A small angle sensor sits in the hollow end of a fixed 40 mm journal at a powered knee, and it needs a cover against dust and sweat. The journal's end face is the datum. It has a 30 mm bore and three M2 threads, 4 mm deep, on a 35 mm circle. The sensor's 3 mm cable leaves on the axis through a snap-in grommet made for a 5.5 mm hole in a 2 mm panel.

A ball bearing, 40 x 52 x 7, sits on the journal, flush with its end. Its inner ring stands still and reaches out to 43.6 mm; the outer ring turns, with an arm that has a 49 mm opening. The inner ring is bonded on, but the cover should keep it there if the bond fails. There is no other load. Two are needed a year.

The cover has two jobs: to close the bore and to back up the bearing's bond. One flat disc does both. At 43.5 mm across it overlaps the still inner ring by 1.75 mm all round and stops short of the ring that turns.

The grommet sets the thickness at 2 mm and the centre hole at 5.5 mm. Three 2.4 mm holes on the 35 mm circle let M2 x 5 screws reach 3 mm into the journal.

I turn it from 7075-T6 bar, part it off and face it, then drill the three holes in a jig. The outer edge gets a 0.5 mm chamfer.

CAD program (build123d, mm):

```python
"""Encoder lid."""

import math
from build123d import *

CLEAR = {2: 2.4, 3: 3.4, 4: 4.5, 5: 5.5, 6: 6.6}
LEAD_IN = 0.5
ARM_SHOULDER_D = 43.5
LID_THICK = 2
LID_CIRCLE = 17.5
LID_HOLE = 5.5


def polar(radius, angle):
    return radius * math.cos(math.radians(angle)), radius * math.sin(math.radians(angle))


def circle_of(radius, count, start=0):
    return [polar(radius, start + 360 * k / count) for k in range(count)]


LID_SCREWS = circle_of(LID_CIRCLE, 3)
FLIP = Rot(180, 0, 0)
FACING = {"+x": Rot(0, 90, 0), "-x": Rot(0, -90, 0), "+y": Rot(-90, 0, 0), "-y": Rot(90, 0, 0), "+z": Rot(0, 0, 0), "-z": FLIP}


def section(points):
    """The half section of a turned piece, from (diameter, z) pairs; a third number chamfers that corner."""
    return Face(Wire.make_polygon([(r, 0, z) for r, z in chamfered(points)]))


def chamfered(points):
    flat, out = [Vector(p[0] / 2, p[1]) for p in points], []
    for k, (point, corner) in enumerate(zip(points, flat)):
        ends = [flat[k - 1], flat[(k + 1) % len(flat)]]
        out += [corner + (end - corner).normalized() * point[2] for end in ends] if len(point) > 2 else [corner]
    return [(p.X, p.Y) for p in out]


def places(points, z, facing="+z"):
    return [Pos(x, y, z) * FACING[facing] for x, y in points]


def bored(*points):
    """Takes a turned hollow out, down from each current location."""
    add(Solid.revolve(section([(0, points[0][1]), *points, (0, points[-1][1])][: len(points) + 1 + bool(points[-1][0])]), 360, Axis.Z), mode=Mode.SUBTRACT)


def hole(d, deep):
    bored((d, 0), (d, -deep))


with BuildPart() as lid:
    revolve(section([(LID_HOLE, 0), (ARM_SHOULDER_D, 0), (ARM_SHOULDER_D, LID_THICK, LEAD_IN), (LID_HOLE, LID_THICK)]), Axis.Z)
    with Locations(places(LID_SCREWS, LID_THICK)):
        hole(CLEAR[2], LID_THICK)

result = lid.part
```
